The shaft of a stepping motor runs through the whole body. Distances are rearward from the mounting face.

Two 10 x 26 x 8 mm bearings sit at 2 to 10 and 35 to 43, with their inner rings held from between. Two like toothed cores sit at 12.6 to 20.1 and 21.6 to 29.1. Each has a 12.5 mm bore with a flat 5.6 mm from the axis, and 50 teeth; one core must stand half a tooth round from the other. Between them lies a ring magnet, 14 mm bore, 1.5 mm thick, magnetised lengthwise, whose flux must not leak through the shaft.

Outside, 10 h7 ends reach 24 mm in front of the face and to 69.5 behind it, for hubs with set screws over 20 mm. Load: 90 N at the front tip, or 270 N 20 mm behind it; torque 0.77 N m at up to 1,000 r/min. Make 20,000 a year.

Ordinary steel would short the magnet from core to core, so the bar is 303: hardly magnetic, and it turns freely. Journals and shaft ends are ground.

The load bends the shaft with 90 × 30 = 2,700 N mm at the front bearing. The weakest place is a grinding undercut of 9.6 mm at the rear end of that bearing's journal, at about 28 MPa, which is low.

From the middle outward, a collar 13.9 mm across and 1.4 mm long stops the front core and centres the magnet. Being shorter than the magnet, it lets the rear core press on it. The seats are knurled to 12.55 mm for a press fit. Their flats stand 90° apart, which is 12.5 teeth, so the half tooth cannot be missed. Beyond each seat a 12.4 mm step leads the core on and forms the bearing's shoulder.

Flats 0.5 mm deep and 20 mm long at both ends keep the set screws' burrs below the hub's bore.

The part in build123d (millimetres):

```python
"""Shaft, along Z: 0 is the mounting face, and rearward is minus."""

import math
from build123d import *

FRONT_L = 11
BODY_L = 48.5
Z_STACK = -FRONT_L
CHAMFER = 0.3
SPIGOT_H = 1.2  # the front bearing's housing reaches so far into the stator's bore
SLIP = 0.01  # taken off a diameter that slides into place
SHEET = 0.5
HALF_SHEETS = 15  # each rotor core is pressed to 7.5 +0.1 -0.2
SEAT_D = 12.5
SEAT_FLAT = 5.6  # from the axis; a rotor sheet is symmetric about its flat, so it fits either way up
CORE_TURN = 90  # between the flats of the shaft's two seats: twelve and a half teeth
PRESS = 0.05  # the knurled seats over the sheets' bore, and half of it on the flats
MAGNET_BORE = 14
MAGNET_T = 1.5
HALF_L = HALF_SHEETS * SHEET
ROTOR_L = 2 * HALF_L + MAGNET_T
ROTOR_GAP = 0.4  # from that housing to the front core
Z_ROTOR = Z_STACK - SPIGOT_H - ROTOR_GAP
SHAFT_D = 10  # h7 at the ends
JOURNAL_D = SHAFT_D + 0.004  # the middle of k5, tight in the bearings
FRONT_SHAFT = 24
REAR_SHAFT = 21
FLAT_L = 20
FLAT_DEPTH = 0.5
TIP_CHAMFER = 0.4
CENTRE_D = 2.5
MIDDLE_D, MIDDLE_L = MAGNET_BORE - 0.1, MAGNET_T - 0.1  # the collar between the seats: stops the front core and centres the magnet, which stops the rear core
LEAD_IN_D = SEAT_D - 0.1  # leads each core onto its seat, and is the bearing's shoulder
UNDERCUT_W, UNDERCUT_DEPTH = 1.1, 0.2  # for the grinding wheel, at both ends of each journal
BEARING_W = 8
JOURNAL_L = BEARING_W - CHAMFER
BEARING_SPAN = 25  # between the shaft's shoulders
Z_FRONT_POCKET = -2
Z_FRONT_SHOULDER = Z_FRONT_POCKET - BEARING_W
Z_REAR_SHOULDER = Z_FRONT_SHOULDER - BEARING_SPAN
Z_MIDDLE = Z_ROTOR - HALF_L
Z_REAR_TIP = -BODY_L - REAR_SHAFT


def lean(depth, angle):
    return abs(depth) * math.tan(math.radians(angle))


def section(*points):
    """A half section through the axis, from points (radius, z) or (radius, z, fillet)."""
    with BuildSketch(Plane.XZ) as half:
        with BuildLine():
            Polyline(*[p[:2] for p in points], close=True)
        make_face()
        for r, z, radius in (p for p in points if len(p) > 2):
            fillet(half.vertices().sort_by_distance((r, z, 0))[0], radius)
    return half.sketch


def seat_points(shoulder, rotor, collar):
    """One side of the shaft's middle, as (radius, z): bearing shoulder, lead-in, and the core's seat up to the collar."""
    way, neck, seat = math.copysign(1, shoulder - collar), LEAD_IN_D / 2, (SEAT_D + PRESS) / 2
    return [(neck - CHAMFER, shoulder), (neck, shoulder - way * CHAMFER), (neck, rotor + way * 2 * CHAMFER), (seat, rotor + way * CHAMFER), (seat, collar)]


def journal_points(shoulder, way):
    """From the shaft's end, which lies along way, to a bearing's shoulder: a journal between two undercuts."""
    journal, root, outer, inner = JOURNAL_D / 2, JOURNAL_D / 2 - UNDERCUT_DEPTH, shoulder + way * JOURNAL_L, shoulder + way * UNDERCUT_W
    return [((SHAFT_D - SLIP) / 2, outer + way * UNDERCUT_W), (root, outer + way * UNDERCUT_W), (root, outer), (journal, outer), (journal, inner), (root, inner), (root, shoulder)]


end, collar, z_back = (SHAFT_D - SLIP) / 2, MIDDLE_D / 2, Z_MIDDLE - MIDDLE_L
centre, deep = CENTRE_D / 2, lean(CENTRE_D / 2, 60)
with BuildPart() as shaft:
    revolve(section((0, FRONT_SHAFT - deep), (centre, FRONT_SHAFT), (end - TIP_CHAMFER, FRONT_SHAFT), (end, FRONT_SHAFT - TIP_CHAMFER), *journal_points(Z_FRONT_SHOULDER, 1),
                    *seat_points(Z_FRONT_SHOULDER, Z_ROTOR, Z_MIDDLE), (collar, Z_MIDDLE), (collar, z_back + CHAMFER), (collar - CHAMFER, z_back), *reversed(seat_points(Z_REAR_SHOULDER, Z_ROTOR - ROTOR_L, z_back)),
                    *reversed(journal_points(Z_REAR_SHOULDER, -1)), (end, Z_REAR_TIP + TIP_CHAMFER), (end - TIP_CHAMFER, Z_REAR_TIP), (centre, Z_REAR_TIP), (0, Z_REAR_TIP + deep)), Axis.Z)
    with Locations((0, SHAFT_D / 2, FRONT_SHAFT), (0, SHAFT_D / 2, Z_REAR_TIP)):  # flats for the set screws of a hub
        Box(SHAFT_D, 2 * FLAT_DEPTH, 2 * FLAT_L, mode=Mode.SUBTRACT)
    for turn, z0, z1 in ((0, Z_MIDDLE, Z_FRONT_SHOULDER), (CORE_TURN, Z_REAR_SHOULDER, z_back)):  # a flat for each core: they set the half tooth between the two
        with Locations(Rot(0, 0, turn) * Pos(0, SEAT_FLAT + PRESS / 2, z0)):
            Box(SEAT_D, SEAT_D, z1 - z0, align=(Align.CENTER, Align.MIN, Align.MIN), mode=Mode.SUBTRACT)

result = shaft.part
```
